Solar panels on a satellite wing are joined by rows of hinges. One hinge in each row fixes the panels lengthwise; the others must let them slide. Design the pin for those others.

- Each hinge has two aluminium lugs, 14 mm thick, with 12 mm reamed bores and 36 mm between their inner faces. One lug turns on the pin, the other must hold it fast.
- A torsion spring, 22 mm inside diameter and 32 mm long, sits between the lugs on most hinges and needs support inside its coils.
- Adjoining panels, of aluminium, can differ by 40 K. The fixed hinge is up to 2,000 mm away.
- Load across the pin at launch: 0.75 kN.
- Vacuum; grease is not allowed near the optics.
- The hinge must be secured with a standard retaining clip.

The yearly need is 16.

Heat can shift the lugs by 23 × 10⁻⁶ × 40 × 2,000 = 1.8 mm, so the pin allows 2 mm each way. The free lug has 2 mm to the pin's shoulder on one side and 2 mm to the clip on the other.

The pin is turned from 42CrMo4 in three steps over 70 mm. One end, 12.035 mm, is pressed into the fixed lug over its full 14 mm. The middle, 19.5 mm by 34 mm, carries the spring with room for its coils to tighten. The other end is an 11.94 mm journal, undersize for a PTFE coating that replaces grease.

With the lug slid outward, the load acts 45 mm from the pressed seat. That gives 0.75 × 45 = 34 N m, or about 200 MPa in 12 mm of steel, well within the alloy's strength.

A groove 8 mm in diameter and 1.05 mm wide takes a 1 mm clip. The edges have 0.5 mm chamfers to lead the pin in.

The model, in build123d:

```python
"""Floating hinge pin."""

from math import acos, sin, tan
from build123d import *

LEAD = -0.5  # as a corner's third number: a lead-in chamfer
PIN_PRESS = 0.035
HINGE_W = 64
HINGE_LUG = 14
PIN_D = 12
MANDREL_D = 19.5
CLIP_D = 8
GROOVE_W = 1.05
HINGE_FLOAT = 2


def rounded(points, closed=True):
    """Edges through corners (x, y), (x, y, radius) or (x, y, -chamfer)."""
    spots, runs = [Vector(p[0], p[1]) for p in points], []
    for k, (p, at) in enumerate(zip(points, spots)):
        if len(p) < 3 or not p[2]:
            runs.append((at, at, None))
            continue
        back, on = (spots[k - 1] - at).normalized(), (spots[(k + 1) % len(spots)] - at).normalized()
        half = acos(back.dot(on)) / 2
        cut = p[2] / tan(half) if p[2] > 0 else -p[2]
        a, b = at + back * cut, at + on * cut
        runs.append((a, b, Edge.make_three_point_arc(a, at + (back + on).normalized() * (p[2] / sin(half) - p[2]), b) if p[2] > 0 else Edge.make_line(a, b)))
    edges = []
    for k, (_, b, corner) in enumerate(runs):
        edges += [corner] if corner else []
        a = runs[(k + 1) % len(runs)][0]
        if (closed or k < len(runs) - 1) and (a - b).length > 1e-6:
            edges.append(Edge.make_line(b, a))
    return edges


def outline(points, plane=Plane.XZ):
    with BuildSketch(plane) as sketch:
        add(Face(Wire(rounded(points))))
    return sketch.sketch


def turning(z0, outside, inside=()):
    """The half section of a turned piece from z0: steps (diameter, up to z) outside and in the bore, every proud edge chamfered."""
    def stairs(steps):
        starts = [z0, *(z for _, z in steps)]
        return [p for (d, z), start in zip(steps, starts) for p in ((d / 2, start), (d / 2, z))]
    points = stairs(outside) + stairs(inside or [(0, outside[-1][1])])[::-1]
    corners = []
    for a, p, b in zip([points[-1], *points], points, [*points[1:], points[0]]):
        u, v = Vector(*p) - Vector(*a), Vector(*b) - Vector(*p)
        corners.append((*p, LEAD) if p[0] and u.cross(v).Z > 0 and min(u.length, v.length) >= 1.4 else p)
    return outline(corners)


def annulus(r_in, r_out, z=0):
    with BuildSketch(Plane.XY.offset(z)) as sketch:
        Circle(r_out)
        if r_in:
            Circle(r_in, mode=Mode.SUBTRACT)
    return sketch.sketch


CUT = Mode.SUBTRACT
LUG_X = HINGE_W / 2 - HINGE_LUG
play = HINGE_FLOAT

journal, groove = PIN_D - 0.06, -HINGE_W / 2 - play
with BuildPart() as part:
    revolve(turning(groove - 4, [(journal, play - LUG_X), (MANDREL_D, LUG_X), (PIN_D + PIN_PRESS, HINGE_W / 2)]), Axis.Z)
    extrude(annulus(CLIP_D / 2, PIN_D, groove), -GROOVE_W, mode=CUT)

result = part.part
```
